This link makes a rear lift crank follow the front one, so that a mower's deck stays level. Its line of pull runs 14.5 mm to the inner side of the cranks' mid-planes. The front joint is a bush of 8.1 mm bore in a 6 mm crank; its inner face lies 10.5 mm from that line and the crank's outer face 17.5 mm. The rear joint is a swivelling block, 16 mm thick with an 8.2 mm hole along the line, nominally 316 mm behind the front joint. That distance must be adjustable by several millimetres to level the deck. The normal pull is about 350 N, and up to 3 kN if one corner of the deck snags. It works outdoors; 1,600 are needed a year.

One bent rod replaces a link with a separate front pin. The 8 mm rod turns through a right angle on a 10 mm radius, and its 32 mm hook passes through the front bush. The shank is plain where it turns in the bush, and only the tip beyond is threaded, so no thread wears as a bearing.

The tail runs 52 mm past the rear joint's centre. Its thread takes a nut on each side of the swivel, which sets the length and locks it.

The offset decides the material. A 3 kN pull at 14.5 mm bends the hook with 44 N m, which is about 865 MPa in a straight bar. Mild steel and S355 would yield. The rod is therefore 42CrMo4. At 32 HRC, with roughly 1,000 MPa tensile strength, its yield strength would lie near the 865 MPa, and a full snag might still bend the hook. So it is bent and then hardened to 38 HRC, with roughly 1,200 MPa tensile strength and a yield strength of about 1,050 MPa. The pull itself adds 3,000 N / 50.3 mm² = 60 MPa at most, which makes 925 MPa where the rod is straight. On the inside of the tight bend the bending stress is about 1.43 times as high, or 1,240 MPa, and 1,300 MPa with the pull, so a full snag makes the skin yield there. The hook as a whole holds: its section gives way only at about 8³ / 6 mm³ × 1,050 MPa = 90 N m, twice the 44 N m. A slight set may remain, so after a snag the hook and the deck's level are checked, and a bent or cracked rod is replaced. Zinc plating protects it; at this hardness the rods are baked straight after plating, so that hydrogen doesn't embrittle them.

The model, in CadQuery:

```python
"""Tie rod. The hook's plain shank turns in a bush of the front crank, and only its tip is threaded; two nuts set the tail in the swivel."""

import cadquery as cq

PIVOT_YS = (-357, -41)
TIE_D = 8
TIE_BEND_R = 10
TIE_HOOK = 32
TIE_TAIL = 52
d = TIE_D
radius = TIE_BEND_R

path = (
    cq.Workplane("XY")
    .moveTo(TIE_HOOK, 0)
    .lineTo(radius, 0)
    .tangentArcPoint((0, radius), relative=False)
    .lineTo(0, PIVOT_YS[1] - PIVOT_YS[0] + TIE_TAIL)
)

result = cq.Workplane("ZY", origin=(TIE_HOOK, 0, 0)).circle(d / 2).sweep(path)
```
